Guide screws, plugs and a hatch at the back of a lifting chair's pedestal have to be hidden, yet a technician must get at them quickly. Heights run along the lift from the datum, where its axis meets the top of the floor plate, depths from its axis, widths from the middle.

- The part closes the space between two side plates, 8 mm thick and 220 mm apart over their outsides. Their rear edges are 108 mm deep.
- The side plates are 376 mm high, with an 18 mm bevel at 45 degrees on the rear top corner.
- M4 threads lie level with those edges at ±55 mm, 343 mm high, and at 0 and 26 mm. Two more face up at ±70 mm, 79 mm deep.
- A chromed tube, 180 mm wide, rises through the top, its face 70 mm deep.
- A cord and a plug leave rearward at ±17 mm, 4 mm below the datum. They stay connected when the part comes off.
- The level floor plate lies 15 degrees off square to the lift. It falls rearward, to 29 mm below the datum at the side plates' rear edges.
- Wiped daily; 300 a year.

For the cord and plug to stay connected, their opening must be open at the bottom. I cut a notch 68 mm wide in the lower edge, up to 16 mm above the datum, and the cover then lifts straight off over both.

The rest follows the side plates. One sheet of 2 mm 5052 aluminium is laser-cut and folded twice by 45 degrees, so it lies on the rear edges, follows the bevel and closes the top behind the tube. At 220 mm wide it hides the side plates' edges as well. The lip ends 2 mm short of the moving tube, close enough to keep fingers out there without touching the chrome.

Beside the tube a plain lip would leave the top open: a slot of 12 mm to each side plate, wide enough for a finger. So the lip has an ear at each end, 18 mm wide, that runs forward over the side plate's top and leaves 2 mm to the tube. It stops 0.5 mm short of the lift's axis. I ask the front cover's designer for like ears, 18 mm wide and also 0.5 mm short of the axis, so that each pair meets with a 1 mm joint; without them the front half of each slot stays open.

Five M4 screws hold it, three in the face and two in the lip. The lower edge stops just above the sloping floor plate. A fine line is engraved across the face at 333 mm.

The part in build123d (millimetres):

```python
"""Pedestal rear cover."""

from functools import cache
from math import radians, tan
from build123d import *

Y = Vector(0, 1, 0)
Z = Vector(0, 0, 1)
BOTH = (-1, 1)
CLEAR = {3: 3.4, 4: 4.5, 5: 5.5, 6: 6.6, 8: 9, 10: 11, 12: 13.5}  # ISO 273 medium
TICK_W = 0.6
TICK_DEPTH = 0.3
GLAND_X = 17
LEAN = 15
PEDESTAL, PEDESTAL_T, PEDESTAL_H, PEDESTAL_BEVEL, PEDESTAL_COVER_T, PEDESTAL_SEAM = 220, 8, 376, 18, 2, 333
LIFT_W, LIFT_D = 180, 140
LIFT_GAP = 5


def place(origin, z=Z, x=None):
    """The place whose z axis, and x axis if given, point those ways."""
    return Location(Plane(origin, z_dir=z) if x is None else Plane(origin, x_dir=x, z_dir=z))


def pin(points, way, d, length, mode=Mode.ADD):
    """Cylinders that start at the points and run along way."""
    with Locations(*[place(p, way) for p in points]):
        Cylinder(d / 2, length, align=(Align.CENTER, Align.CENTER, Align.MIN), mode=mode)


def hole(points, way, d, depth):
    pin(points, way, d, depth, Mode.SUBTRACT)


def folded(points, t, plane=Plane.XY):
    """The section of a strip t thick; its centre line runs through (u, v), with (u, v, inside radius) at each bend."""
    at = [Vector(p[:2]) for p in points]
    ways = [(b - a).normalized() for a, b in zip(at, at[1:])]
    across = [Vector(-w.Y, w.X) * t / 2 for w in ways]
    with BuildSketch() as sketch:
        with BuildLine():
            for side in BOTH:
                last = at[0] + across[0] * side
                for k, p in enumerate(points[1:-1]):
                    back = (p[2] + t / 2) * tan(radians(ways[k].get_angle(ways[k + 1])) / 2)
                    start = at[k + 1] - ways[k] * back + across[k] * side
                    Line(last, start)
                    last = at[k + 1] + ways[k + 1] * back + across[k + 1] * side
                    TangentArc(start, last, tangent=ways[k])
                Line(last, at[-1] + across[-1] * side)
            for k in (0, -1):
                Line(at[k] - across[k], at[k] + across[k])
        make_face()
    return plane * sketch.sketch


def engrave(ticks):
    """Ticks in a face that looks up."""
    for a, b in ticks:
        a, b = Vector(a), Vector(b)
        with BuildSketch(Plane((a + b) / 2, x_dir=b - a, z_dir=Z)) as sketch:
            Rectangle((b - a).length, TICK_W)
        yield sketch.sketch.face()


CORD_HOLE_Z = -4
SLOPE = tan(radians(LEAN))
PEDESTAL_KNEE, PEDESTAL_EDGE, WALL_Y = PEDESTAL_H - PEDESTAL_BEVEL, PEDESTAL / 2 - PEDESTAL_COVER_T, LIFT_D / 2 + LIFT_GAP
HATCHES = {-1: (110, 60, 170), 1: (130, 35, 130)}  # width, sill and head, in front and behind
LIP_SCREW_X = 70


def cover_studs(end):
    return [(s * 55, PEDESTAL_SEAM + 10) for s in BOTH] + [(0, HATCHES[end][1] - 9)]


PEDESTAL_SEAMS = [((-PEDESTAL / 2, PEDESTAL_SEAM, PEDESTAL / 2), (PEDESTAL / 2, PEDESTAL_SEAM, PEDESTAL / 2))]


def pedestal_cover(end):
    """Lies on the side plates' edges and folds over their top; y runs up the lift, z out from its axis. The line across the face is only engraved; the cover is one sheet"""
    t = PEDESTAL_COVER_T
    face, top, mitre = PEDESTAL_EDGE + t / 2, PEDESTAL_H + t / 2, t / 2 * tan(radians(22.5)) + 0.3
    ear, ear_end = (PEDESTAL - LIFT_W) / 2 - 2, 0.5  # 2 short of the tube's side, and just short of the other cover's ear
    with BuildPart() as part:
        extrude(folded([(1 - end * face * SLOPE, face), (PEDESTAL_KNEE + mitre, face, t), (top, PEDESTAL_EDGE - PEDESTAL_BEVEL + mitre, t), (top, LIFT_D / 2 + 2)], t, Plane.YZ), PEDESTAL / 2, both=True)
        with Locations(*[(s * (PEDESTAL - ear) / 2, top, (WALL_Y + ear_end) / 2) for s in BOTH]):  # ears keep fingers out beside the tube
            Box(ear, t, WALL_Y - ear_end)
        hole([(*p, PEDESTAL_EDGE) for p in cover_studs(end)], Z, CLEAR[4], t)
        hole([(s * LIP_SCREW_X, PEDESTAL_H, WALL_Y + PEDESTAL_T / 2) for s in BOTH], Y, CLEAR[4], t)
        extrude(list(engrave(PEDESTAL_SEAMS)), -TICK_DEPTH, mode=Mode.SUBTRACT)
    return part.part


@cache
def make_pedestal_rear_cover():
    with BuildPart() as part:
        add(pedestal_cover(1))
        with BuildSketch(Plane.XY.offset(PEDESTAL_EDGE)):  # it lifts off past cord and plug
            with Locations((0, CORD_HOLE_Z - 20)):
                RectangleRounded(4 * GLAND_X, 80, 10)
        extrude(amount=PEDESTAL_COVER_T, mode=Mode.SUBTRACT)
    return part.part


result = make_pedestal_rear_cover()
```
